Needed: the gear on a gearmotor's output shaft, which drives a changeover switch through an idler. Positions are measured back from the rear face of the plate that carries the motor.

- Motor shaft: 12 mm with a flat 5 mm from its centre, reaching 17 mm behind the plate. Up to 10 N m at 15 rpm, in both directions.
- Idler: 42 teeth, module 1.5, 20°, between 7.3 and 15.3 mm. Centre distance 45 mm.
- The next structure behind is a base sheet, 22 mm from the plate.
- It must stay put on the shaft for some 4,200 switching operations, yet come off when a motor is changed.
- Greased, indoors.
- 1,000 pieces a year.

A centre distance of 45 mm with a 42-tooth idler leaves 18 teeth. They are 8 mm wide, like the idler. At 10 N m the tooth force is 10 / 0.0135 = 740 N, about 200 MPa at the root.

The teeth must sit 7.3 mm away from the plate, and that gap gives room for a hub: 20 mm across and 7 long, which clears the plate by 0.3 mm.

The bore copies the shaft's flat, so the flat carries the torque in both directions. An M4 set screw in the hub presses on it and only has to stop the pinion from creeping along. There are 5 mm of thread between the hub's outside and the flat.

The blank is turned from 42CrMo4 bar that is sold hardened and tempered, then hobbed, broached and tapped. Only the teeth are nitrided. That runs cool enough to leave the broached bore true, so nothing needs grinding afterwards.

The part in build123d (millimetres):

```python
"""Motor pinion. z = 0 is the rear face of its teeth, 15.3 mm behind the motor's plate; z runs toward the plate."""

import math
from build123d import *

M4 = 4
GEAR_M = 1.5
BACKLASH = 0.08
DRIVE_Z = 18
HUB_R = 0.5
GEAR_T = 8
MOTOR_SHAFT = 12
PINION_HUB = (20, GEAR_T + 7)
MOTOR_FLAT = MOTOR_SHAFT / 2 - 1
SET_SCREW_Z = GEAR_T + 3.5


def span(x0, x1, y0, y1, r=0):
    """A rectangle by its edges."""
    with BuildSketch() as s:
        with Locations(((x0 + x1) / 2, (y0 + y1) / 2)):
            Rectangle(abs(x1 - x0), abs(y1 - y0))
        if r:
            fillet(s.vertices(), r)
    return s.sketch


def dots(places, d):
    with BuildSketch() as s:
        with Locations(*places):
            Circle(d / 2)
    return s.sketch


def polar(r, degrees):
    return (r * math.cos(math.radians(degrees)), r * math.sin(math.radians(degrees)))


def tooth_gap(teeth, m=GEAR_M, backlash=BACKLASH):
    """The gap between two involute teeth of 20 degrees, on the x axis."""
    alpha = math.radians(20)
    pitch = m * teeth / 2
    base, root, tip = pitch * math.cos(alpha), pitch - 1.25 * m, pitch + 1.15 * m

    def flank(r):
        roll = math.acos(min(base / r, 1))
        return polar(r, math.degrees(math.pi / 2 / teeth + backlash / 2 / pitch + math.tan(roll) - roll - math.tan(alpha) + alpha))

    start = max(base, root + 0.1 * m)
    side = [flank(start + (tip - start) * k / 4) for k in range(5)]
    foot = flank(root)
    with BuildSketch() as s:
        with BuildLine():
            Spline(*[(x, -y) for x, y in side])
            Line((side[-1][0], -side[-1][1]), side[-1])
            Spline(*side[::-1])
            Polyline(side[0], foot, (foot[0], -foot[1]), (side[0][0], -side[0][1]))
        make_face()
    return s.sketch


def spur(teeth, start=0):
    gap = tooth_gap(teeth)
    with BuildSketch() as s:
        Circle(GEAR_M * (teeth + 2) / 2)
        with PolarLocations(0, teeth, start):
            add(gap, mode=Mode.SUBTRACT)
    return s.sketch


def flatted(d, flat):
    """A circle with one flat, so far from its centre."""
    with BuildSketch() as s:
        Circle(d / 2)
        add(span(flat, d, -d, d), mode=Mode.SUBTRACT)
    return s.sketch


def hub(across, foot, top, r=HUB_R):
    """A round hub on a face, with a radius at its root."""
    with BuildPart() as p:
        with BuildSketch(Plane.XZ):
            add(span(0, across / 2 + r, foot, top))
            add(span(across / 2, across, foot, 2 * top, r), mode=Mode.SUBTRACT)
        revolve(axis=Axis.Z)
    return p.part


across, long = PINION_HUB
with BuildPart() as p:
    extrude(spur(DRIVE_Z), GEAR_T)
    add(hub(across, GEAR_T, long))
    extrude(flatted(MOTOR_SHAFT, MOTOR_FLAT), long, mode=Mode.SUBTRACT)
    extrude(Plane.YZ * dots([(0, SET_SCREW_Z)], M4), across, mode=Mode.SUBTRACT)

result = p.part
```
